- What it does: forms the pressure wall of an air cylinder, and the running surface for a piston with a nitrile O-ring and a PTFE band.
- Finished bore: 101.6 mm.
- Each end bears on a cap. A spigot of 101.56 mm enters 5.5 mm, with an O-ring between 2.0 and 4.4 mm from the tube's end.
- The spigots' end faces are the piston's stops and must stand 37.3 mm apart.
- Before they are squeezed, the O-rings measure up to 102.4 mm across. They enter from the ends.
- Four tie rods run alongside, their inner sides 56.4 mm from the axis. They clamp the tube with 25,200 N.
- Pressure: 10.3 bar. Air is filtered, parts are greased, -20 to 80 °C.
- Light weight matters. Yearly need: 500.

Stops 37.3 mm apart plus two 5.5 mm spigots make the tube 48.3 mm long.

Drawn 6061-T6 tube is turned, bored and honed. Bare aluminium would wear under the moving seal, so the bore is hard anodised and polished. It is honed to 101.63 mm because the coat closes it by 0.03 mm.

The outside is 111.1 mm, which clears the tie rods by 0.8 mm. The wall of 4.75 mm sees only 1.03 × 50.8 / 4.75 = 11 MPa from pressure. Its width serves the end faces, which carry the clamp load at about 21 MPa.

Both mouths open to 103 mm over a length of 2 mm, so the 102.4 mm rings slide in without being cut. The lead-in ends where the spigot's O-ring begins, so that ring seals on the full bore.

CAD program (CadQuery, mm):

```python
"""Tube."""

import cadquery as cq

IN = 25.4
EDGE = 0.4
BORE = 4 * IN
TUBE_D, TUBE_L = 4.375 * IN, 1.9 * IN
HONED_D = BORE + 0.03  # 30 um of hard anodising closes it to the bore
LEAD_L, LEAD_H = 2, 0.7  # 19 degree lead-in, wider at its mouth than the O-ring that enters

inner, outer, end = HONED_D / 2, TUBE_D / 2, TUBE_L / 2
tube = (
    cq.Workplane("XZ")
    .polyline([
        (inner, LEAD_L - end), (inner + LEAD_H, -end),
        (outer - EDGE, -end), (outer, EDGE - end),
        (outer, end - EDGE), (outer - EDGE, end),
        (inner + LEAD_H, end), (inner, end - LEAD_L),
    ])
    .close()
    .revolve(360, (0, 0, 0), (0, 1, 0))
)

result = tube
```
